A trimmer head stores its nylon line on a spool, which a finger-turned hub drives. Heights in mm from the hub's flat floor, on which the spool stands.

- Hub: a 28 mm post with six ribs, 3 wide, reaching radius 17; 22 tall, narrowing by 0.55° per side. It must turn the spool both ways, and the spool must lift off for refilling.
- Housing above: inside radius 51; ceiling at 28 within radius 34. A hexagon hangs from its centre, within radius 12.
- Line leaves through two eyelets at height 12, whose inner rims reach in to radius 49.8.
- Line: 2 mm, two lengths of 4 m, each fixed at its inner end without tools.
- Each line pulls up to 56 N at top speed.
- Grass juice, grit, frost. 40,000 a year.

The lines try to unwind the spool, so the drive comes first. Even wound out to the rim, two lines give 2 × 56 × 0.049 = 5.5 N·m. Six ribs at a radius of 15.5 mm share that at about 59 N each, which is little for PA6-GF30. The socket copies the hub's section and draft with 0.2 mm of play, so the spool lifts off by hand.

The core is 37 mm across, which leaves 1.3 mm of wall outside the ribs' grooves. The flanges reach radius 49.3, about 2 mm from the housing and 0.5 mm inside the eyelets' rims, which the upper one must pass, and stand 24.5 mm apart outside, so the winding is level with the eyelets. There is ample room for 8 m of line.

Above the upper flange the core carries on to 27.7, just 0.3 under the ceiling, so the spool cannot ride up off the hub. Two 2.2 mm holes in that flange take the lines' ends. The flanges thin from 2.4 to 1.8 mm toward the rim, which gives the mould's side slides their draft.

The part in FreeCAD (millimetres):

```python
"""Spool. z points up, as in the brief, but the hub's floor lies at HEAD_FLOOR, z = -80.5."""

import math

import FreeCAD as App
import Part
from FreeCAD import Vector

WALL = 2.5
SPINDLE_END = -50
HEAD_TOP = SPINDLE_END
HEAD_FLOOR = -80.5
LINE_D = 2
SPOOL_TOP = -56
SPOOL_R = 49.3
SPOOL_CORE = 18.5

Z = Vector(0, 0, 1)


def tapered_hub(z0, z1, play=0, taper=0.55):
    """Round hub with six keys, narrowing from z0 up to z1."""
    r = 14 + play
    key_end = 14.5 + (5 + 2 * play) / 2
    key_side = (3 + 2 * play) / 2
    inset = (z1 - z0) * math.tan(math.radians(taper))
    a = math.asin(key_side / r)
    root_x = r * math.cos(a)

    # one key, from its root at -y round to its root at +y
    low = [
        Vector(root_x, -key_side, z0),
        Vector(key_end, -key_side, z0),
        Vector(key_end, key_side, z0),
        Vector(root_x, key_side, z0),
    ]
    high = [
        Vector(root_x, -key_side + inset, z1),
        Vector(key_end - inset, -key_side + inset, z1),
        Vector(key_end - inset, key_side - inset, z1),
        Vector(root_x, key_side - inset, z1),
    ]
    sector = [
        Part.Face(Part.makePolygon([low[i], low[i + 1], high[i + 1], high[i], low[i]]))
        for i in range(3)
    ]

    # the corners between key and round wall open into cones towards the top
    round_top = Vector((r - inset) * math.cos(a), (r - inset) * math.sin(a), z1)
    corner_angle = 90 - math.degrees(a)
    sector.append(Part.makeLine(low[0], high[0]).revolve(low[0], Z, corner_angle))
    sector.append(Part.makeLine(low[3], round_top).revolve(low[3], Z, corner_angle))

    # round wall up to the next key
    sector.append(
        Part.makeLine(low[3], round_top).revolve(Vector(0, 0, 0), Z, 60 - 2 * math.degrees(a))
    )

    walls = [
        face.rotated(Vector(0, 0, 0), Z, 60 * i) for i in range(6) for face in sector
    ]

    def cap(z):
        edges = [
            edge
            for face in walls
            for edge in face.Edges
            if not edge.Degenerated and all(abs(v.Z - z) < 1e-6 for v in edge.Vertexes)
        ]
        return Part.Face(Part.Wire(Part.sortEdges(edges)[0]))

    skin = Part.makeCompound(walls + [cap(z0), cap(z1)])
    skin.sewShape()
    return Part.Solid(skin.Shells[0])


top = HEAD_TOP - WALL - 0.3
profile = [
    (0, top),
    (SPOOL_CORE - 0.2, top),
    (SPOOL_CORE, SPOOL_TOP),
    (SPOOL_R, SPOOL_TOP),
    (SPOOL_R, SPOOL_TOP - 1.8),
    (SPOOL_CORE, SPOOL_TOP - 2.4),
    (SPOOL_CORE, HEAD_FLOOR + 2.4),
    (SPOOL_R, HEAD_FLOOR + 1.8),
    (SPOOL_R, HEAD_FLOOR),
    (0, HEAD_FLOOR),
    (0, top),
]
spool = Part.Face(Part.makePolygon([Vector(x, 0, z) for x, z in profile])).revolve(
    Vector(0, 0, 0), Z, 360
)

hub = tapered_hub(HEAD_FLOOR, top, 0.2)

# the small holes anchor the line
line_r = (LINE_D + 0.2) / 2
line_holes = [
    Part.makeCone(
        line_r, line_r + 3 * math.tan(math.radians(1)), 3, Vector(x, 0, SPOOL_TOP - 3)
    )
    for x in (23, -23)
]

result = spool.cut(hub).cut(line_holes)
Part.show(result)
```
